Here is the left arm of a small crossbow; it stays stiff while a rubber band does the shooting. Datum: muzzle face, centre line and rail underside; x forward, y out, z up.

It bolts to the front of a wing whose face is at x −1.5, from y 8.5 to 33 and z 0 to 12, with two M4 bolts at y 18.5 and 26.5, z 6. The band loops round an M4 post along x at y 96, z 6. There, about 12 mm behind the datum face, it pulls with 11.5 N: 9.9 back and 5.8 inward. The bow may stay cocked for hours. The strands run back just below z 0, so nothing may hang lower.

The arm should look like a bow's and end before y 110 to fit the carrying case. Indoor use by children, 150 a year.

The pull lies in the plane of the bow, so I print the limb flat in PETG. The beads then run from root to tip and the load never peels layers apart. The profile is constant through its 12 mm height, so a forward-curved bow shape costs nothing extra.

The root is 6.5 mm thick between bolt heads and wing. Beyond the wing the limb is about 4.5 mm thick. At y 36 the band bends it with some 680 N mm, which gives 6 × 680 / (12 × 4.5²) = about 17 MPa. That is moderate for PETG, though creep over hours of standing cocked has to be tested.

Backward pull presses the root on the wing's outer edge, and even if the inner bolt held alone it would see only about 50 N. The tip is a flat pad 4 mm thick, square to the post, so that nuts clamp it from both sides. It ends at y 103.5.

The model, in CadQuery:

```python
"""Left limb."""

import cadquery as cq

M4_HOLE = 4.5
LIMB_SINK = 6
RAIL_HIGH = 12
WING_FRONT = -1.5
BOLT_Y, BOLT_Z = (18.5, 26.5), RAIL_HIGH / 2
LIMB_ROOT, LIMB_FRONT, PAD_FRONT, PAD_BACK = 12, 5, -13.5, -17.5
LIMB_BELLY = [(LIMB_FRONT, 35), (7.5, 45), (8.5, 55), (7, 65), (0, 75), (-9.5, 83), (PAD_FRONT, 90)]
LIMB_TIP = [(PAD_FRONT, 101.5), (-12.5, 103.5), (-15, 103.5), (PAD_BACK, 100.5)]
LIMB_BACK = [(PAD_BACK, 90), (-12.5, 80.5), (-3, 72), (3, 63.5), (4, 55), (3, 45), (0.5, 36)]
LIMB_HEEL, POST_Y = 34.5, 96

limb = (
    cq.Workplane("XY")
    .moveTo(*LIMB_BACK[-1])
    .lineTo(WING_FRONT, LIMB_HEEL)
    .lineTo(WING_FRONT, LIMB_ROOT)
    .lineTo(LIMB_FRONT, LIMB_ROOT)
    .lineTo(*LIMB_BELLY[0])
    .spline(LIMB_BELLY[1:], tangents=[(0, 1), (0, 1)], includeCurrent=True)
    .polyline([*LIMB_TIP, LIMB_BACK[0]], includeCurrent=True)
    .spline(LIMB_BACK[1:], tangents=[(0, -1), (-0.2, -1)], includeCurrent=True)
    .close()
    .extrude(RAIL_HIGH)
)
limb = (
    limb.copyWorkplane(cq.Workplane("YZ", origin=(LIMB_FRONT, 0, 0)))
    .pushPoints([(y, BOLT_Z) for y in BOLT_Y])
    .cskHole(M4_HOLE, LIMB_SINK, 90, depth=LIMB_FRONT - WING_FRONT)
)
limb = (
    limb.copyWorkplane(cq.Workplane("YZ", origin=(PAD_FRONT, 0, 0)))
    .pushPoints([(POST_Y, BOLT_Z)])
    .hole(M4_HOLE, PAD_FRONT - PAD_BACK)
)

result = limb
```
